A small toothed belt turns the knife of a leather cutter and hangs in the open under a mounting plate; fingers and offcuts must be kept out of it. Take the knife's axis at the plate's underside as the datum. The plate is 8 mm thick, with front and rear edges at y = ±28 mm. The large pulley, 50 mm across, turns on the axis and ends 16 mm below the plate; the small one turns at x = -47, and its shaft ends 17 mm below. A 32 mm hub continues down to 24 mm. Two springs of 8.5 mm stand at x = 33, y = ±10, on a foot that blocks the way down. M3 threads in the plate's front edge lie at x = -60 and -44, 3.5 mm up. The head's cover, whose left side stands at x = -72, comes off first; the guard must then come off without removing the knife. 200 a year.

The hub and knife pass down through whatever covers the belt, and the foot below blocks the way, so a closed tray could not come off. I fold a U-shaped trough from 1.5 mm aluminium and cut its floor open toward the right. It then slides on from the left, past the hub.

The slot is 36 mm wide with a nearly round end, 2 mm clear of the hub. The trough is 96 mm long and ends at x = 28, short of the springs. Its floor lies 3 mm below the large pulley and 2 mm below the small one's shaft.

The sides rise 7.5 mm past the plate's underside and embrace its edges, with 0.5 mm of play at the rear. Two screws at the front hold it, where a key reaches them. Both ends stay open: the right one for sliding it on, the left one because the head's cover shields it. The right one leaves the belt within a finger's reach, though: on the large pulley it lies only 4 mm inside an opening 56.5 mm wide and 19 mm high. A wall on the trough itself couldn't pass the pulley, so I ask the designer of the block that guides the foot above the springs for a skirt 52 mm wide, from x = 26 to 28 and down to 18 mm below the plate. It stands between pulley and springs and leaves at most 2.5 mm to the trough's sides, and the trough's floor slides on 1 mm beneath it. Without this skirt the guard doesn't keep fingers out.

5052 folds without cracking and adds little to a moving head. Laser and press brake do the rest.

CAD program (FreeCAD, mm):

```python
"""Belt guard. The origin lies on the knife's axis, 70 below the plate's underside."""

import FreeCAD as App
import Part
from FreeCAD import Vector

BACK = Vector(0, 1, 0)
CLEARANCE = {2.5: 2.9, 3: 3.4, 4: 4.5, 5: 5.5, 6: 6.6, 8: 9, 10: 11}  # ISO 273 medium
THIN = 1.5
CASE_HALF = 24
CASE_ZS = (78, 140)
C_CENTRES = 47
SERVO_PLATE_HALF = 28
GUARD_Z = 49.5


def pair(pitch, middle=0):
    return (middle - pitch / 2, middle + pitch / 2)


def block(xs, ys, zs):
    return Part.makeBox(xs[1] - xs[0], ys[1] - ys[0], zs[1] - zs[0], Vector(xs[0], ys[0], zs[0]))


def trough(xs, ys, zs, radius):
    """A block whose two lower edges along X are rounded."""
    body = block(xs, ys, zs)
    edges = [e for e in body.Edges if e.BoundBox.XLength > 1 and abs(e.CenterOfMass.z - zs[0]) < 1e-4]
    return body.makeFillet(radius, edges)


def window(us, vs, zs, radius=2):
    """A block whose upright edges are rounded."""
    body = block(us, vs, zs)
    return body.makeFillet(radius, [e for e in body.Edges if e.BoundBox.ZLength > 1])


y, top = SERVO_PLATE_HALF + THIN, CASE_ZS[0] - 0.5
left, right = -C_CENTRES - 21, CASE_HALF + 4

# The folded sheet, with an inside radius of one thickness at each bend
guard = trough((left, right), (-y, y + 0.5), (GUARD_Z, top), 2 * THIN)
guard = guard.cut(trough((left - 1, right + 1), (-y + THIN, y + 0.5 - THIN), (GUARD_Z + THIN, top + 1), THIN))

guard = guard.cut(window((-18, 2 * CASE_HALF), pair(36), (GUARD_Z - 1, GUARD_Z + THIN + 1), 17))

# Clearance holes for the M3 screws
for x in pair(16, -C_CENTRES - 5):
    guard = guard.cut(Part.makeCylinder(CLEARANCE[3] / 2, THIN + 2, Vector(x, -y - 1, CASE_ZS[0] - 4.5), BACK))

result = guard.removeSplitter()
Part.show(result)
```
